Cooling air leaves an alternator through four windows, spaced at 90 degrees round a cast housing of 672 mm outside diameter, and each window needs a guard. A window is 120 mm long along the shaft and 414 mm wide, measured straight across, with an M6 thread on its centre line 42 degrees to either side of its middle. Behind it turns a 590 mm blower at 1,800 rpm, which no finger may reach (ISO 13857: slots up to 8 mm wide must stay 20 mm from moving parts); the air should pass with little hindrance, fitters take the guards off to reach the coupling's bolts, and 1,200 are needed a year.

The guard follows the housing, so I laser cut it flat from 2 mm sheet steel and roll it to a 336 mm inside radius. That puts it 336 − 295 = 41 mm from the blower, twice what 8 mm slots require.

There are 74 slots of 8 × 54 mm, in two rows of 37. They open about 320 cm² and reach across nearly the whole width of the window. The bars between them are about 4 mm wide. A 4 mm cross strip between the rows halves the bars' length, so that they are harder to bend apart.

The sheet is 132 mm high and laps the window by 6 mm at both edges. It spans 89 degrees, which leaves a narrow gap to the next guard. Two 6.6 mm holes match the housing's threads, so a fitter undoes only two screws, but needs a tool to do it.

CAD program (CadQuery, mm):

```python
"""Outlet screen."""

import math
import cadquery as cq

CLEAR = {4: 4.5, 5: 5.5, 6: 6.6, 8: 9, 10: 11, 12: 13.5, 16: 17.5}
ADAPTOR_D = 672
WINDOW_Z = (30, 150)
SCREEN_T, SCREEN_ANGLE, SCREEN_SCREW_ANGLE, SCREEN_SLOTS, SCREEN_SLOT, SCREEN_ROW_PITCH = 2, 44.5, 42, 37, (8, 54), 58  # slots 8 wide, to ISO 13857
SIDES = (-1, 1)


def polar(radius, angle):
    return (radius * math.cos(math.radians(angle)), radius * math.sin(math.radians(angle)))


def radial_holes(body, diameter, start, end, z, angles):
    for angle in angles:
        plane = cq.Plane(origin=(*polar(start, angle), z), xDir=(0, 0, 1), normal=(*polar(1, angle), 0))
        body = body.cut(cq.Workplane(plane).circle(diameter / 2).extrude(end - start))
    return body


r, middle = ADAPTOR_D / 2, sum(WINDOW_Z) / 2
height = WINDOW_Z[1] - WINDOW_Z[0] + 12
screen = (
    cq.Workplane("XY", origin=(0, 0, middle - height / 2))
    .moveTo(*polar(r, -SCREEN_ANGLE))
    .threePointArc((r, 0), polar(r, SCREEN_ANGLE))
    .lineTo(*polar(r + SCREEN_T, SCREEN_ANGLE))
    .threePointArc((r + SCREEN_T, 0), polar(r + SCREEN_T, -SCREEN_ANGLE))
    .close()
    .extrude(height)
)
for side in SIDES:
    slots = (
        cq.Workplane("XY", origin=(0, 0, middle + side * SCREEN_ROW_PITCH / 2))
        .polarArray(r, 5 - SCREEN_SCREW_ANGLE, 2 * SCREEN_SCREW_ANGLE - 10, SCREEN_SLOTS)
        .rect(10, SCREEN_SLOT[0])
        .extrude(SCREEN_SLOT[1] / 2, both=True)
    )
    screen = screen.cut(slots)
screen = radial_holes(screen, CLEAR[6], r - 2, r + 4, middle, [k * SCREEN_SCREW_ANGLE for k in SIDES])

result = screen
```
